This pipe returns cold R134a vapour from a centrifuge's evaporator to its compressor. The compressor rocks on rubber feet and the evaporator is fixed, so the pipe must give without straining its brazed joints.

Coordinates are right, back and up, in mm, from the rotor's axis at bench level. The evaporator's Ø6 tail points backward and ends at (-39, 180, 121.5); the pipe slips 8 mm over it. The compressor's socket faces forward at (66, 197, 60), with a bore of 8.15 and a depth of 8.

Between them, a fan fills the space from -40 to 40 across, up to 161 back and from 22 to 102 up. A second fan begins at 226 back, left of -45. The compressor's shell begins at 207 back, right of -4. Leave room for 6 mm of lagging all round the pipe, as it would otherwise drip.

Yearly need: 2,000.

Copper tube bends cold and brazes to both neighbours. A size of 8 x 0.9 mm suits both ends as cut: its 6.2 mm bore slips over the Ø6 tail, and its outside enters the 8.15 mm socket. No end needs widening.

From the tail the pipe runs back to 206 mm and drops 61.5 mm. It then slants forward to 165 mm as it crosses to the compressor, and turns back into the socket. The slant keeps the lagged pipe about 3 mm off the first fan's corner. It also leaves 16.6 mm of straight pipe before the end, of which the socket takes 8.

The detour serves the joints as well. About 200 mm of free pipe, with three bends in different planes, can flex and twist as the compressor rocks.

All bends have a radius of 16 mm, two diameters, so one bending tool makes them.

The part in CadQuery (millimetres):

```python
"""Suction pipe."""

from math import tan
import cadquery as cq

COIL_OUT = -39
TAIL_Z = 121.5
TAIL_Y = 172
COMPRESSOR = (66, 282)
SOCKET_Y = 205
SUCTION_Z = 60
SUCTION = [(COIL_OUT, TAIL_Y, TAIL_Z), (COIL_OUT, 206, TAIL_Z), (COIL_OUT, 206, SUCTION_Z), (COMPRESSOR[0], 165, SUCTION_Z), (COMPRESSOR[0], SOCKET_Y, SUCTION_Z)]
SUCTION_TUBE = (8, 0.9, 16)


def bent(corners, radius):
    """Straights through the corners, with a bend of this radius at each."""
    corners, edges = [cq.Vector(*c) for c in corners], []
    start = corners[0]
    for a, b, c in zip(corners, corners[1:], corners[2:]):
        u, v = (b - a).normalized(), (c - b).normalized()
        back = radius * tan(u.getAngle(v) / 2)
        bend, end = b - u * back, b + v * back
        edges += [cq.Edge.makeLine(start, bend), cq.Edge.makeTangentArc(bend, u, end)]
        start = end
    return edges + [cq.Edge.makeLine(start, corners[-1])]


def make_pipe(corners, d, wall, radius):
    path = cq.Wire.assembleEdges(bent(corners, radius))
    start = cq.Plane(origin=corners[0], normal=cq.Vector(*corners[1]) - cq.Vector(*corners[0]))
    return cq.Workplane(start).circle(d / 2).circle(d / 2 - wall).sweep(path)


result = make_pipe(SUCTION, *SUCTION_TUBE)
```
